This small gear sits on the shaft of a toy's drive motor and turns the first gear of the train. Measure from the motor's mounting face. A bearing boss, 6 mm across, stands 1.6 mm high there, and the 2.0 mm shaft ends at 9.5 mm, knurled near its end. The mating gear has 34 teeth, module 0.5, 20° pressure angle and a profile shift of -0.3. It lies 10.95 mm from the shaft's axis, with its teeth between 2.1 and 4.6 mm. We need a 3.4:1 reduction. The motor runs at up to 11,500 rpm and gives 2 mN m when blocked. It has to run quietly indoors and go on with a small hand press. Two per toy makes 200,000 a year.

A 3.4:1 step against 34 teeth means 10 teeth, few enough for the cutting geometry to undercut their roots. A profile shift of +0.3, matching the other gear's -0.3, reduces that. It also leaves about 1 mm of material between the tooth roots and the bore.

The load is light: 2 mN m over a 2.5 mm pitch radius is 0.8 N at the teeth. Moulded acetal carries that easily and runs quietly.

The bore is 1.96 mm on a 2.0 mm shaft, so it presses on, and the knurl keeps it from slipping. The gear is 7.7 mm long, far more than the mesh needs, because it has to reach the knurl. It is pressed flush with the shaft's end, which sets its position without a gauge and leaves 0.2 mm to the motor's boss. A small chamfer starts it on the shaft.

The part in FreeCAD (millimetres):

```python
"""Pinion. Its end toward the motor is at z = 0, which lies 1.8 mm out from the motor's mounting face; MOTOR_FACE and PINION_Z are measured from the toy's middle plane."""

import math
import FreeCAD as App
import Part
from FreeCAD import Vector

PIN_D = 2.0
MODULE = 0.5
PINION_TEETH = 10
SHIFT = 0.3
BACKLASH = 0.1
GRIP = 0.04
MOTOR_FACE = 33.5
SHAFT_L = 9.5
PINION_Z = 35.3
PINION_L = MOTOR_FACE + SHAFT_L - PINION_Z  # it is pressed on flush with the shaft's end


def tan(degrees):
    return math.tan(math.radians(degrees))


def polar(r, degrees, z=0.0):
    return Vector(r * math.cos(math.radians(degrees)), r * math.sin(math.radians(degrees)), z)


def gear_face(teeth, shift, z):
    """Involute teeth at 20 degrees, one of them on +x."""
    pitch = MODULE * teeth / 2
    base, root = pitch * math.cos(math.radians(20)), pitch - MODULE * (1.25 - shift)
    tip = pitch + MODULE * (1 + shift) - (0.05 if shift > 0 else 0)
    involute = lambda r: math.tan(math.acos(base / r)) - math.acos(base / r)
    thick = MODULE * (math.pi / 2 + 2 * shift * tan(20)) - BACKLASH / 2
    half = lambda r: math.degrees(thick / 2 / pitch + involute(pitch) - involute(r))
    radii, edges = [base, (2 * base + tip) / 3 + 0.08, tip], []
    for k in range(teeth):
        a, step = 360 * k / teeth, 360 / teeth
        edges += [
            Part.LineSegment(polar(root, a - half(base), z), polar(base, a - half(base), z)).toShape(),
            Part.Arc(*(polar(r, a - half(r), z) for r in radii)).toShape(),
            Part.LineSegment(polar(tip, a - half(tip), z), polar(tip, a + half(tip), z)).toShape(),
            Part.Arc(*(polar(r, a + half(r), z) for r in reversed(radii))).toShape(),
            Part.LineSegment(polar(base, a + half(base), z), polar(root, a + half(base), z)).toShape(),
            Part.LineSegment(polar(root, a + half(base), z), polar(root, a + step - half(base), z)).toShape(),
        ]
    return Part.Face(Part.Wire(edges))


def bore(z0, z1, d, lead=0.25):
    """A bore with a lead-in at z0."""
    points = [(0, z0), (d / 2 + lead, z0), (d / 2, z0 + lead), (d / 2, z1), (0, z1), (0, z0)]
    section = Part.Face(Part.makePolygon([Vector(r, 0, z) for r, z in points]))
    return section.revolve(Vector(0, 0, 0), Vector(0, 0, 1), 360)


pinion = gear_face(PINION_TEETH, SHIFT, 0).extrude(Vector(0, 0, PINION_L))
pinion = pinion.cut(bore(0, PINION_L, PIN_D - GRIP, 0.15))

result = pinion
Part.show(result)
```
